Please design the right-hand link that ties a rover's swinging leg to a crossbar, so that the body stays level between both legs.

Datum: the centre of the rear joint. Its M4 pin stands upright on the crossbar, whose top face lies 4.7 mm below. The front joint's centre is 116 mm ahead, 1.3 mm further outboard and 0.3 mm higher. Its M4 pin lies crosswise, and the leg's lever has its face 4.7 mm outboard of that centre.

Both joints are GE4 spherical bearings: ball 4 × 5 wide, ring 12 outside and 3 wide. A spacer 7 across and 2.2 long stands between each ball and the face behind it. The body's wall is 16 mm inboard of the rear pin.

The link pushes or pulls with up to 290 N when someone leans on the body, and tilts less than 2°. It must not come off if a ring works loose in its seat. Dry, one a year.

290 N in a strut this short is within reach of plastic, so I print it solid in PETG, lying flat, with the layers along the pull. The front eye reaches 4 mm below the bar, so the bar and the rear eye are printed on support. The bar is 10 × 8 mm. As a strut with free ends it buckles at π² × 2000 × 427/116², about 630 N, twice the load.

Each end is an eye 16 mm across, with its axis along its own pin: upright at the rear, crosswise at the front. The rear eye is the weaker. It has 36 mm² beside the ring, so it sees 8 MPa.

The seats are reamed for a light press, but the press isn't what holds. Each seat opens away from the crossbar or lever and ends in a shoulder 2.2 mm thick on the near side. If the link tries to lift off, the shoulder catches the ring. If it slides the other way, it meets the crossbar or lever after 1 mm. The shoulder's 10 mm hole lets the spacer through.

CAD program (build123d, mm):

```python
"""Link right. x points ahead, y inboard and z up. The origin lies on the front pin's axis, in the middle of the bar's width; the rear joint's centre, the brief's datum, is at (-116, 0, -0.3)."""

from functools import cache
from build123d import *

CROSS_X = -116
LINK_W = 10
LINK_H = 8
LINK_EYE = 16
EYE_SPACER_L = 2.2
GE4 = (4, 12, 5)
PRESS = 0.03  # the seats are reamed this much under size, which only centres the rings
UP = (0, 0, 1)
DOWN = (0, 0, -1)
LEFT = (0, 1, 0)
CUT = Mode.SUBTRACT
STANDING = (Align.CENTER, Align.CENTER, Align.MIN)


def frame(at, way=UP, x=None):
    return Plane(at, x_dir=x, z_dir=way).location


def block(x, y, z, mode=Mode.ADD):
    with Locations((sum(x) / 2, sum(y) / 2, sum(z) / 2)):
        Box(abs(x[1] - x[0]), abs(y[1] - y[0]), abs(z[1] - z[0]), mode=mode)


def rod(d, length, at=(0, 0, 0), way=UP, mode=Mode.ADD):
    with Locations(frame(at, way)):
        Cylinder(d / 2, length, align=STANDING, mode=mode)


def bore(d, depth, at=(0, 0, 0), way=DOWN, lead=0):
    """A flat-bottomed hole from at, with a lead-in chamfer or countersink of that size."""
    rod(d, depth, at, way, CUT)
    if lead:
        with Locations(frame(at, way)):
            Cone(d / 2 + lead, d / 2, lead, align=STANDING, mode=CUT)


LINK_SEATS = [((CROSS_X, 0, LINK_H / 2), DOWN, LINK_H - EYE_SPACER_L), ((0, -LINK_W / 2, 0), LEFT, LINK_W - EYE_SPACER_L)]  # mouth, way, depth


@cache
def make_link_left():
    with BuildPart() as link:
        block((CROSS_X, 0), (-LINK_W / 2, LINK_W / 2), (-LINK_H / 2, LINK_H / 2))
        rod(LINK_EYE, LINK_H, (CROSS_X, 0, -LINK_H / 2))
        rod(LINK_EYE, LINK_W, (0, -LINK_W / 2, 0), LEFT)
        for at, way, depth in LINK_SEATS:  # GE4 spherical bearings; the shoulder lies under the ring, so the link can't come off
            bore(GE4[1] - PRESS, depth, at, way, lead=0.3)
            bore(GE4[1] - 2, LINK_W, at, way)
    return link.part


shape = make_link_left()

with BuildPart() as other:
    mirror(shape, about=Plane.XZ)

result = other.part
```
